Three flat windings, each 22.9 × 8.4 × 4.8 mm with a 2 mm wide eye, must ride as one potted pack between magnet faces 7 mm apart. Speed reaches 1.4 m/s in an alternating field of 0.33 T, and the windings may reach 89 °C. From the centre of the middle winding, x to the right and y along the travel, they lie at 9.33 mm pitch. A carriage above holds the pack with M2 screws at (-14.3, ±12) and (14.3, ±11) and 2 mm dowels at (17.6, ±7.5), standing out 2.5 mm. Three 2 mm leads leave on the right. Rubber pads 5 mm wide, with faces 58.6 mm apart, stop the pack at x = 0 after at least 28 mm of travel. They stand 1.2 mm proud of walls that run from x = -9.5 to x = 15.3; domed screw heads from there to x = 17.4 stand 0.25 mm proud of the walls as far as x = 16.2, and round off beyond. The heads must stay clear even with a pad pressed flat. Build rate: 300 a year.

Metal would be braked by eddy currents in this field, so the tray is polycarbonate, good for about 120 °C. At 300 a year it is milled, not moulded.

It is 6 mm thick, leaving 0.5 mm to each magnet face. A 1 mm floor and a 5 mm deep well take the 4.8 mm windings. Posts 1.8 mm wide locate them by their eyes, and a side chamber leaves room for the lead joints.

The faces that meet the pads are 29.6 mm apart, which gives 29 mm of travel. Near the screw heads the ends are cut back 0.6 mm further, so about 0.3 mm remains with a pad pressed flat.

Holes 3 mm wide and 5 mm deep take heat-set brass inserts, because M2 threads in plastic would be weak. The lead holes are countersunk so that the flexing leads do not bend over a sharp edge.

The model, in CadQuery:

```python
"""Coil tray."""

import math
import cadquery as cq

DOWEL_D = 2
DOWEL_SLIP = 2.02
REAM_RUN_OUT = 0.5
POLE_PITCH = 7
PACK_L, PACK_T, PACK_LEFT, PACK_RIGHT = 31, 6, -17, 20.5
PACK_R, PACK_EDGE_R, PACK_NOOK_R = 1.2, 1, 2.1
PAD_RECESS, FOOT_RECESS = 0.7, 1.3
PAD_RECESS_X, FOOT_RECESS_X, RECESS_RAMP, TIP_RAMP = (-10, 8), 16.8, 2, 1.4
COIL_PITCH = 4 * POLE_PITCH / 3
COIL_STRAIGHT = 14.5
TRAY_FLOOR = 1
POST_W, WELL_R = 1.8, 4.3
WELL_W, WELL_L = COIL_STRAIGHT + 2 * WELL_R, 2 * (COIL_PITCH + WELL_R)
CHAMBER_X, CHAMBER_L, CHAMBER_R = 18.5, 8.4, 2  # room for the lead joints
LEAD_HOLE = 2.1
LEAD_MOUTH = 2.6
LEAD_PITCH = 2.8
INSERT_D = 3
INSERT_HOLE_DEEP = 5
PACK_SCREW_X = 14.3
PACK_SCREWS = [(-PACK_SCREW_X, -12), (-PACK_SCREW_X, 12), (PACK_SCREW_X, -11), (PACK_SCREW_X, 11)]
PACK_DOWELS = [(17.6, -7.5), (17.6, 7.5)]
PACK_DOWEL_DEEP = 3
STRIKE_Y = PACK_L / 2 - PAD_RECESS
COILS_Y = [k * COIL_PITCH for k in (-1, 0, 1)]
LEADS_Y = [k * LEAD_PITCH for k in (-1, 0, 1)]


def blind_hole(d, depth, drill, drill_deep):
    """A tapped or reamed hole below z = 0, with the rest of its drilled hole and the drill's point."""
    point = drill / 2 / math.tan(math.radians(59))
    return (
        cq.Workplane("XZ")
        .polyline([(0, 0), (0, -drill_deep - point), (drill / 2, -drill_deep), (drill / 2, -depth), (d / 2, -depth), (d / 2, 0)])
        .close()
        .revolve(360, (0, 0, 0), (0, 1, 0))
    )


def dowel_hole(d, reach):
    return blind_hole(d, reach, DOWEL_D - 0.2, reach + REAM_RUN_OUT)


def rounded(corners):
    """A sketch through corners (x, y) or (x, y, radius)."""
    points = [c[:2] for c in corners]
    sketch = cq.Sketch().polygon([*points, points[0]])
    for corner in corners:
        if len(corner) > 2:
            nearest = cq.selectors.NearestToPointSelector((*corner[:2], 0))
            sketch = sketch.reset().vertices(nearest).fillet(corner[2])
    return sketch.reset()


PACK_END = [(PACK_RIGHT, PACK_L / 2, PACK_R), (FOOT_RECESS_X + TIP_RAMP, PACK_L / 2, PACK_R), (FOOT_RECESS_X, PACK_L / 2 - FOOT_RECESS, PACK_NOOK_R),
            (PAD_RECESS_X[1] + RECESS_RAMP, PACK_L / 2 - FOOT_RECESS, PACK_NOOK_R), (PAD_RECESS_X[1], STRIKE_Y, PACK_R),
            (PAD_RECESS_X[0], STRIKE_Y, PACK_NOOK_R), (PAD_RECESS_X[0] - RECESS_RAMP, PACK_L / 2, PACK_R), (PACK_LEFT, PACK_L / 2, PACK_R)]
PACK_OUTLINE = [*PACK_END, *[(x, -y, r) for x, y, r in reversed(PACK_END)]]
WELL_OUTLINE = [(-WELL_W / 2, -WELL_L / 2, WELL_R), (WELL_W / 2, -WELL_L / 2, WELL_R), (WELL_W / 2, -CHAMBER_L / 2), (CHAMBER_X, -CHAMBER_L / 2, CHAMBER_R),
                (CHAMBER_X, CHAMBER_L / 2, CHAMBER_R), (WELL_W / 2, CHAMBER_L / 2), (WELL_W / 2, WELL_L / 2, WELL_R), (-WELL_W / 2, WELL_L / 2, WELL_R)]

tray = cq.Workplane("XY").placeSketch(rounded(PACK_OUTLINE)).extrude(PACK_T)
tray = tray.faces("<Z").edges().fillet(PACK_EDGE_R)

# the well, with a post for each winding
floor = cq.Workplane("XY", origin=(0, 0, TRAY_FLOOR))
posts = floor.pushPoints([(0, y) for y in COILS_Y]).slot2D(COIL_STRAIGHT + POST_W, POST_W).extrude(PACK_T)
well = cq.Workplane("XY", origin=(0, 0, TRAY_FLOOR)).placeSketch(rounded(WELL_OUTLINE)).extrude(PACK_T).cut(posts)
tray = tray.cut(well)

tray = (
    tray.copyWorkplane(cq.Workplane("XY", origin=(0, 0, PACK_T)))
    .pushPoints(PACK_SCREWS)
    .hole(INSERT_D, INSERT_HOLE_DEEP)
)
for x, y in PACK_DOWELS:
    tray = tray.cut(dowel_hole(DOWEL_SLIP, PACK_DOWEL_DEEP).translate((x, y, PACK_T)))
tray = (
    tray.copyWorkplane(cq.Workplane("YZ", origin=(PACK_RIGHT, 0, 0)))
    .pushPoints([(y, PACK_T / 2) for y in LEADS_Y])
    .cskHole(LEAD_HOLE, LEAD_MOUTH, 90, PACK_RIGHT - CHAMBER_X + CHAMBER_R)
)

result = tray
```
